When the cradle of a cassette elevator is lowered, the cassette lies with its back on two posts. This is the left one; it also carries a roller by which the operator moves the cradle.

Heights are from the cradle's pivot; other positions from the post's axis, upright.

- Cassette back: touches 12.7 in front. It slides along the post, so nothing may stand out there.
- Arm: side face 12.7 outward; seat 6.35 behind, up to height 19.5. M4 threads 8 outward, at heights -11.75 and 14.25.
- Upper crossbar: front face 10.7 behind, heights 186 to 211.4, M4 screws on the axis at 193.5 and 206.2.
- Roller axle: at height 198, shoulder 11.7 outward, 9 mm collar, M5 stud 6.5 long.
- Loads: 22 N of cassette at height 70; a careless 100 N at the roller.
- Wiped with isopropanol. 200 a year.

Cassette and arm both touch 12.7 mm from the axis, so a plain 25.4 mm bar fits without turning its diameter down. I use stainless 303 and polish it, because the cassette slides on it and a coating would wear.

The post is 238 long. A flat at the foot lies on the arm's seat, and a shallower one at the head takes the crossbar. The two foot screws go in from the front. Their heads sit in a milled step 3.5 mm in front of the axis, well behind the line where the cassette slides.

A push of 100 N at the roller acts 178 mm above the arm, and with the cassette makes 19 N·m. Where the foot is cut away that is about 23 MPa. The foot pries about the arm's top edge and pulls about 590 N on the lower M4 screw, which it bears easily.

The crossbar's screws thread into the post from behind. The axle's collar sits in a recess 1 mm deep and 9.5 wide, which gives it a flat seat on the round bar.

The model, in FreeCAD:

```python
"""Left post. z = 0 is its lower end, 21.5 below the cradle's pivot; outward is -x.

The height constants are the machine's, in which the pivot lies at 490.
"""

import FreeCAD as App
import Part
from FreeCAD import Vector

RIGHT = Vector(1, 0, 0)
FRONT = Vector(0, -1, 0)
PITCH = {2.5: 0.45, 3: 0.5, 4: 0.7, 5: 0.8, 6: 1, 8: 1.25, 12: 1.75}
CLEAR = {2.5: 2.9, 3: 3.4, 4: 4.5, 5: 5.5, 6: 6.6, 8: 9}
BLOCK_TOP = 509.5
POST_X = 81
POST_Z = 468.5
POST_D = 25.4
POST_L = 238
POST_FOOT_FLAT, POST_HEAD_FLAT, POST_SPOT, POST_SCREW_X = 6.35, 10.7, 3.5, 89
CRADLE_SCREW_ZS = (478.25, 504.25)
UPPER_BAR_Z = 676
UPPER_SCREW_ZS = (683.5, 696.2)
ROLLER_Z = 688
AXLE_COLLAR_D = 9
AXLE_SEAT = 11.7
AXLE_STUD_L = 6.5
AXLE_SEAT_D = AXLE_COLLAR_D + 0.5


def block(xs, ys, zs):
    return Part.makeBox(xs[1] - xs[0], ys[1] - ys[0], zs[1] - zs[0], Vector(xs[0], ys[0], zs[0]))


def about(size, middle=0):
    return middle - size / 2, middle + size / 2


def holes(shape, points, way, d, depth):
    for at in points:
        shape = shape.cut(Part.makeCylinder(d / 2, depth, at, way * -1))
    return shape


def drilled(shape, points, way, d, depth):
    """Blind holes that end in the drill's point."""
    shape = holes(shape, points, way, d, depth)
    for at in points:
        shape = shape.cut(Part.makeCone(d / 2, 0, 0.3 * d, at - way * depth, way * -1))
    return shape


def tapped(shape, points, way, d, depth, further=3):
    """Blind threads; the tap drill goes some pitches further."""
    shape = drilled(shape, points, way, d - PITCH[d], depth + further * PITCH[d])
    return holes(shape, points, way, d, depth)


def make_right_post():
    foot_screws = [Vector(POST_SCREW_X - POST_X, -POST_D / 2, z - POST_Z) for z in CRADLE_SCREW_ZS]
    post = Part.makeCylinder(POST_D / 2, POST_L)
    post = post.makeChamfer(1.2, [e for e in post.Edges if isinstance(e.Curve, Part.Circle)])
    post = post.cut(block(about(POST_D), (POST_FOOT_FLAT, POST_D), (0, BLOCK_TOP - POST_Z)))
    post = post.cut(block(about(POST_D), (POST_HEAD_FLAT, POST_D), (UPPER_BAR_Z - POST_Z, POST_L)))
    post = holes(post, foot_screws, FRONT, CLEAR[4], POST_D)

    # seat of the screw heads
    spot_x = POST_SCREW_X - POST_X - 4
    spot = block(
        (spot_x, spot_x + POST_D),
        (-POST_SPOT - POST_D / 2, -POST_SPOT),
        about(2 * (BLOCK_TOP - POST_Z)),
    )
    spot = spot.makeFillet(4, [e for e in spot.Edges if e.BoundBox.YLength > 1])
    post = post.cut(spot)

    head_screws = [Vector(0, -POST_D / 2, z - POST_Z) for z in UPPER_SCREW_ZS]
    post = holes(post, head_screws, FRONT, 4, POST_D)
    post = holes(post, head_screws, FRONT, CLEAR[4], 12)
    post = holes(post, [Vector(POST_D / 2, 0, ROLLER_Z - POST_Z)], RIGHT, AXLE_SEAT_D, POST_D / 2 - AXLE_SEAT)
    post = tapped(post, [Vector(AXLE_SEAT, 0, ROLLER_Z - POST_Z)], RIGHT, 5, AXLE_STUD_L + 1.2, further=2)
    return post.removeSplitter()


result = make_right_post().mirror(Vector(0, 0, 0), RIGHT)
Part.show(result)
```
